- Holds a 5 kg battery down in a rover that gets carried, tilted and turned over in the workshop.
- Datum: the middle of the battery's underside, which rests on a sheet tray. The battery is 265 mm wide and 140 mm high.
- On its top a foam pad, 200 mm long and 6 mm thick, should be squeezed to 4 mm.
- M5 threads in the floor lie 148 mm either side of the middle. The tray reaches out over them, with holes for the screws.
- On top, a plug comes within 26 mm of the centre line and two handles within 32 mm. All must stay usable.
- The deck frame passes 182 mm above the datum; the side structure starts 174 mm out.
- Load: 98 N upward, the battery's weight doubled for knocks.
- Two a year.

Two screws and a path over the top suggest one bent strip. Five parts of the job, namely top, two legs and two feet, come from a single flat blank with four bends, so nothing is joined.

It is 3 mm 5052 sheet, 40 mm wide, which leaves 6 mm to the plug and 12 mm to the handles. The legs stand 1 mm clear of each side of the battery. The top's underside is at 144 mm, so tightening the feet onto the tray squeezes the pad to 4 mm, but for a slight bow of the top.

Taken as a simple beam, 267 mm long and pressed by the 200 mm pad, the top sees 49 N × 83.5 mm = 4.1 N m. On 60 mm³ that is 68 MPa, against about 190 MPa yield. Stiff corners lower it.

Stiffness sets the thickness. A 2 mm top is strong enough, at 153 MPa, but too limp. Even with stiff corners and feet, 98 N bows its middle up by about 6 mm, and 16 N from the pad, only 2 kPa, by 1 mm. The 3 mm sheet, with 3 mm inside bend radii, cuts the two bows to 1.8 mm and 0.3 mm. The middle of the pad is then squeezed to about 4.3 mm, an error no bigger than that of the bends.

The feet run out to 158 mm, with 6 mm holes at 148 mm that allow for bending error.

The model, in build123d:

```python
"""Battery strap."""

from build123d import *

SIDES = (1, -1)  # right, left
DOWN = (0, 0, -1)
ON_FLOOR = (Align.CENTER, Align.CENTER, Align.MIN)
CLEAR = {2.5: 2.9, 3: 3.4, 4: 4.5, 5: 5.5, 6: 6.6}
SHEET, BEND_R, FLANGE_LEG = 3, 3, 18  # in 2 mm sheet the top bows too far
FOLD = SHEET + BEND_R
BATTERY = (115, 265, 140)
STRAP_W = 40
STRAP_SCREW_Y = 148


def flange(root, out, up, width, leg=FLANGE_LEG, angle=90):
    """Folds a flange on. root: the middle of the web's edge, inside; out: the way the web runs; up: the way it folds."""
    with BuildSketch(Plane(root, x_dir=out, z_dir=Vector(out).cross(Vector(up)))) as section:
        with BuildLine():
            inner = CenterArc((0, BEND_R), BEND_R, -90, angle)
            outer = CenterArc((0, BEND_R), FOLD, -90, angle)
            run = (inner % 1) * leg
            Polyline(inner @ 1, inner @ 1 + run, outer @ 1 + run, outer @ 1)
            Line(inner @ 0, outer @ 0)
        make_face()
    extrude(section.sketch, width / 2, both=True)


def holes(places, d, depth=8):
    with Locations(*places):
        Hole(d / 2, depth)


PAD_T = 4

half, top = BATTERY[1] / 2 + 1, BATTERY[2] + PAD_T
with BuildPart() as strap:
    with Locations((0, 0, top)):
        Box(STRAP_W, 2 * (half - BEND_R), SHEET, align=ON_FLOOR)
    for s in SIDES:
        flange((0, s * (half - BEND_R), top), (0, s, 0), DOWN, STRAP_W, top - BEND_R - FOLD)
        flange((0, s * (half + SHEET), FOLD), DOWN, (0, s, 0), STRAP_W, STRAP_SCREW_Y + 10 - half - FOLD)
    holes([(0, s * STRAP_SCREW_Y) for s in SIDES], CLEAR[5] + 0.5)

result = strap.part
```
